This shaft carries the pinion that drives a grinder's table by a rack, and joins it to a gearmotor outside the bed. Measured from the pinion's middle towards the gearmotor, the pinion's 60 mm bore, with an 18 mm key, runs from -45 to 70 mm. Two greased bushes of 60 mm bore lie at -130 to -60 and 542 to 612 mm, with lip seals for a 60 mm shaft beside them. The gearmotor's hollow output, 55 mm bore with a 16 mm key, runs from 761 to 929 mm. The rack pushes with 13 kN at 150 mm radius, at 4.4 rpm, and wet grit surrounds the pinion. The shaft goes in from the gearmotor's side while the pinion waits in the bed; the outer bush follows it. Six are needed a year.

The rack's push makes 13 kN x 0.15 m = 1.95 kN m of torque. With the tooth's separating force it also bends the shaft by about 1.1 kN m between the bushes. I turn it from C45 and grind it. One diameter, 59.92 mm, serves pinion, seals and both bushes with 0.08 mm of play, so the shaft slides in from outside. At 761 mm it steps down to 54.98 mm, and the shoulder meets the gearmotor's hollow shaft.

Key seats are the weak sections. Under the pinion 53 mm of depth is left, and bending and torsion combine to about 140 MPa. In the gearmotor 49 mm is left, with 84 MPa of shear. Both suit C45. The seats are 90 and 125 mm long, and a 2 mm lead-in at the inner end helps the shaft through the inner seal.

The outer seal must follow the shaft, as the pinion's key would tear it, and on its way it meets the shoulder: a sharp edge there, 2.5 mm high, would cut the lip and let grit into the outer bush. A chamfer deep enough for the lip would take away the shoulder's seat, which is only 1 mm wide outside the chamfer of the hollow shaft's bore. So I break the edge by 0.3 mm, which leaves 0.7 mm of that seat, and have the seal pushed on over a loose ring that is held against the shoulder: 55 mm bore, tapering outside from 56 to 60.2 mm over 15 mm. The ring comes off before the outer bush goes on, as it is too large for the bush's bore.

The model, in OpenSCAD:

```openscad
// Traverse shaft.

$fn = 96;

eps = 0.01;
PLAY = 0.08;  // running fits, off the shaft
SLIDING = 0.02;  // keyed shafts in the hollow shafts of reducers, g6
TRAVERSE_D = 60;
TRAVERSE_END_D = 55;
SHOULDER_EDGE = 0.3;  // chamfer; the outer seal passes it on a loose tapered ring
TRAVERSE_PAD = 760;
PEDESTAL = [-148, -48];
TRAVERSE_KEYS = [[TRAVERSE_D, 15, 90], [TRAVERSE_END_D, TRAVERSE_PAD + 85, 125]];  // shaft, middle, length

// largest shaft, [key width, key height, depth in shaft, depth in hub]
KEYS = [
    [17, [5, 5, 3, 2.3]],
    [30, [8, 7, 4, 3.3]],
    [38, [10, 8, 5, 3.3]],
    [44, [12, 8, 5, 3.3]],
    [50, [14, 9, 5.5, 3.8]],
    [58, [16, 10, 6, 4.3]],
    [65, [18, 11, 7, 4.4]],
    [150, [36, 20, 12, 8.4]]
];

function key_size(d) = [for (key = KEYS) if (d <= key[0]) key[1]][0];

// A shaft from z = start through two steps of [diameter, z of its end], with a lead-in at both ends and the shoulder's edge broken.
module stepped(start, step1, step2, lead = 1, edge = SHOULDER_EDGE) {
    r1 = step1[0] / 2;
    r2 = step2[0] / 2;
    rotate_extrude()
        polygon([
            [0, start],
            [r1 - lead, start],
            [r1, start + lead],
            [r1, step1[1] - edge],
            [r1 - edge, step1[1]],
            [r2, step1[1]],
            [r2, step2[1] - lead],
            [r2 - lead, step2[1]],
            [0, step2[1]]
        ]);
}

module oval(length, width) {
    hull()
        for (side = [-1, 1])
            translate([side * (length - width) / 2, 0])
                circle(d = width);
}

// A key seat on the +x side of a shaft along z, z at its middle.
module key_seat(d, z, length) {
    size = key_size(d);
    translate([d / 2 - size[2], 0, z])
        rotate([0, 90, 0])
            linear_extrude(size[1])
                oval(length, size[0]);
}

difference() {
    stepped(PEDESTAL[0] + 18,
            [TRAVERSE_D - PLAY, TRAVERSE_PAD + 1],
            [TRAVERSE_END_D - SLIDING, TRAVERSE_PAD + 160],
            lead = 2);
    for (key = TRAVERSE_KEYS)
        key_seat(key[0], key[1], key[2]);
}
```
